Where a robot thumb leaves the palm, a flexible cover must keep dust and fingers out while the thumb swings from −20 to 65°; at 0° it points straight out of the palm. Measure from the swing axis and from the height of the palm opening's centre. The opening is an upright oval of 32.6 × 51.6 mm in a rim whose front is 3.5 mm behind the axis; behind a lip 1.6 mm thick it widens by 1.6 mm. An oval of 1.2 mm spring wire can sit inside it there. The thumb's two half covers start with the middle of their end 32 mm out and 16 mm up, facing 45° upward, and measure 21 × 27 mm. Inside them, 1.5 mm away at the sides, is a metal bone, and on its upper side the thumb's round drive housing, 12 mm across and 1.4 mm from the covers. They have a groove 1.1 mm wide, 1.3 mm from their end. 200 a year.

A swing of 85° on such a short sleeve asks for a soft material and folds rather than stretch. I take silicone, compression moulded between two halves on a core, from which it strips.

The wall is 0.8 mm, but only 0.6 mm at the top between the palm end and the first rib, and again between the last rib and the thumb end, where the sleeve meets the ribs aslant. Three ribs, 2.6 mm high and 3.2 mm wide, give the length. They lean 14, 22 and 29°, fanning from the upright rim toward the thumb's 45°, and narrow from 35 to 25.5 mm at their roots. These are rounded at 0.5 mm inside and out: outside, a pull on the sleeve opens them, and from sharp corners it could tear. The ribs' crests are rounded at 1.1 mm outside. A fuller 1.5 mm would keep the wall there at an even 0.8 mm, but leave the flanks too low for the round at the root; at 1.1 mm the crests' edges are 0.97 mm thick.

The palm end is a cuff with a bead behind the lip, and inside it a groove for the wire, which holds the bead out. The thumb end is a thicker cuff: 1.7 mm of rubber in the 1.5 mm gap, so the half covers squeeze it by 12 % as they close, with a bead in their groove.

It is moulded in its shape at −8°, near opposition. The far end at 65° therefore works it hardest, and that is what to cycle in a test.

The part in FreeCAD (millimetres):

```python
"""Bellows."""

import math
import FreeCAD as App
import Part
from FreeCAD import Vector

SWING_X = 22
SWING_Y = 21
SWING_POSED = -8
BEND_R, BEND_Z, THUMB_SLANT = 54.3, 100, 45
COLLAR_X, COLLAR_Z, COLLAR_SIZE, COLLAR_LIP = 18.5, 63.5, (37, 56), 1.6
BELLOWS_WALL, RIB_W, RIB_H, CUFF_BEAD = 0.8, 3.2, 2.6, (1.3, 1)
CUFF_WIRE = 1.2
CUFF_RING_X = 16.9
BELLOWS_RIBS = [((2.8, 88.3), (14, 42.3), 35), ((9.8, 86.8), (24.3, 50.4), 30.5), ((16.8, 87.5), (32, 59.5), 25.5)]  # top, bottom, width
ROD_X = 6.2
MOTOR_D = 12
BASE_W = 15.6
SHELL_WALL = 1.2
BASE_SKIN = (-30.3, -12.2, 14.8), 10.5, 7, 4  # root (z, back, front), half width, rear radius, front radius
THUMB_ON_SWIVEL = App.Placement(Vector(BEND_R, 0, BEND_Z),
                                App.Rotation(Vector(0, 0, 1), 180) * App.Rotation(Vector(0, 1, 0), -THUMB_SLANT))


def shift(x, y, z):
    return App.Placement(Vector(x, y, z), App.Rotation())


def outline(corners, plane):
    """Tangent lines round circles (x, y, radius), anticlockwise."""
    runs = []
    for (x0, y0, r0), (x1, y1, r1) in zip(corners, corners[1:] + corners[:1]):
        a, b = Vector(x0, y0, 0), Vector(x1, y1, 0)
        turn = App.Rotation(Vector(0, 0, 1), -math.degrees(math.acos((r0 - r1) / (b - a).Length)))
        out = turn.multVec((b - a).normalize())
        runs.append((a + out * r0, b + out * r1, out))
    edges = []
    for (a, b, out), (c, _, following), (x, y, r) in zip(runs, runs[1:] + runs[:1], corners[1:] + corners[:1]):
        middle = Vector(x, y, 0) + (out + following).normalize() * r
        edges += [Part.makeLine(a, b), Part.Arc(b, middle, c).toShape()]
    wire = Part.Wire(edges)
    wire.Placement = plane
    return wire


def window(x0, y0, x1, y1, plane, r):
    return outline([(x0 + r, y0 + r, r), (x1 - r, y0 + r, r), (x1 - r, y1 - r, r), (x0 + r, y1 - r, r)], plane)


def normal_of(section):
    return section.Placement.Rotation.multVec(Vector(0, 0, 1))


def extrude(section, amount, both=False):
    normal = normal_of(section)
    face = Part.Face(section)
    if both:
        face.translate(normal * -amount)
        amount = 2 * amount
    return face.extrude(normal * amount)


def collar_section(x, grow, palm):
    w, h = (size / 2 + grow for size in COLLAR_SIZE)
    across = App.Rotation(Vector(0, 1, 0), Vector(0, 0, 1), Vector(1, 0, 0), "ZXY")
    return window(SWING_Y - w, COLLAR_Z - h, SWING_Y + w, COLLAR_Z + h, palm * App.Placement(Vector(x, 0, 0), across), w - 0.5)


def skin_section(skin, plane, inset=0.0):
    (_, back, front), half, rear_r, front_r = skin
    return outline([(back + rear_r, rear_r - half, rear_r - inset), (front - front_r, front_r - half, front_r - inset),
                    (front - front_r, half - front_r, front_r - inset), (back + rear_r, half - rear_r, rear_r - inset)], plane)


def bellows_section(top, bottom, width, grow=0.0):
    a, b = Vector(top[0], 0, top[1]), Vector(bottom[0], 0, bottom[1])
    w, h = width / 2 + grow, (a - b).Length / 2 + grow
    y_dir = (a - b).normalize()
    across = Vector(0, 1, 0)
    plane = App.Placement((a + b) * 0.5, App.Rotation(across, y_dir, across.cross(y_dir), "ZXY"))
    return window(-w, -h, w, h, plane, w - 0.5)


def bellows_form(inset):
    """Origin on the swing axis, 63.5 below the centre of the palm's opening; x runs the way the thumb points at -8 degrees. A cuff in the palm's collar, a band, three ribs, a bead, and a cuff that the thumb's shells squeeze by 12 % onto its base."""
    palm = App.Placement(Vector(0, 0, 0), App.Rotation(Vector(0, 0, 1), -SWING_POSED)) * shift(-SWING_X, -SWING_Y, 0)
    root = BASE_SKIN[0][0]

    def collar(x, grow):
        return collar_section(x, grow - inset, palm)

    def thumb(z, grow):
        return skin_section(BASE_SKIN, THUMB_ON_SWIVEL * shift(0, 0, root + z), inset - grow)

    form = extrude(collar(COLLAR_X - COLLAR_LIP - 1 - inset, -2.22), COLLAR_LIP + 2.8 + inset)
    form = form.fuse(extrude(collar(COLLAR_X + inset, 0), 2.8 - 2 * inset))  # the band has a full wall at both ends
    sections = [collar(COLLAR_X + 1.5, -0.1)] + [bellows_section(*rib, -inset) for rib in BELLOWS_RIBS] + [thumb(-1, -1.5)]
    form = form.fuse(Part.makeLoft(sections, True, True))
    for rib in BELLOWS_RIBS:
        fold = extrude(bellows_section(*rib, RIB_H - inset), RIB_W / 2 - inset, both=True)
        rims = [e for e in fold.Edges if abs(e.Length - RIB_W + 2 * inset) > 1e-4]
        fold = fold.makeFillet(RIB_W / 2 - max(inset + 0.1, 0.5), rims)  # outside, it leaves the flank room for the root's round
        form = form.fuse(fold)

    # The folds' roots are rounded inside and out, so that they don't tear. Where the sleeve cuts through a flank's rim, the root is part of the flank's outer edge.
    normals = [normal_of(bellows_section(*rib)) for rib in BELLOWS_RIBS]
    roots = []
    for flank in form.Faces:
        if not isinstance(flank.Surface, Part.Plane):
            continue
        if not any(normal.cross(flank.Surface.Axis).Length < 1e-4 for normal in normals):
            continue
        outer = flank.OuterWire
        inner = [e for wire in flank.Wires if not wire.isSame(outer) for e in wire.Edges]
        roots += inner or [e for e in flank.Edges if isinstance(e.Curve, Part.BSplineCurve)]
    form = form.makeFillet(0.5, roots)

    if inset:  # the groove for the cuff ring
        form = form.fuse(extrude(collar(CUFF_RING_X, -2), CUFF_WIRE / 2, both=True))
        end = window(-9.6, 0.1 - BASE_W / 2, ROD_X + MOTOR_D / 2 - 0.1, BASE_W / 2 - 0.1,
                     THUMB_ON_SWIVEL * shift(0, 0, root - 1.3), 3.2)
    else:
        bead = extrude(thumb(-2.2, 0.5), 2.2)
        bead = bead.makeFillet(0.9, [e for e in bead.Edges if abs(e.Length - 2.2) > 1e-4])
        form = form.fuse(bead)
        form = form.fuse(extrude(collar(COLLAR_X - COLLAR_LIP - 1, -1.6), 1))
        form = form.fuse(extrude(thumb(CUFF_BEAD[0], -0.8), CUFF_BEAD[1]))
        end = thumb(-1.3, 0.1 - SHELL_WALL)
    return form.fuse(extrude(end, 1.3 + sum(CUFF_BEAD) + inset))


result = bellows_form(0).cut(bellows_form(BELLOWS_WALL)).removeSplitter()
Part.show(result)
```
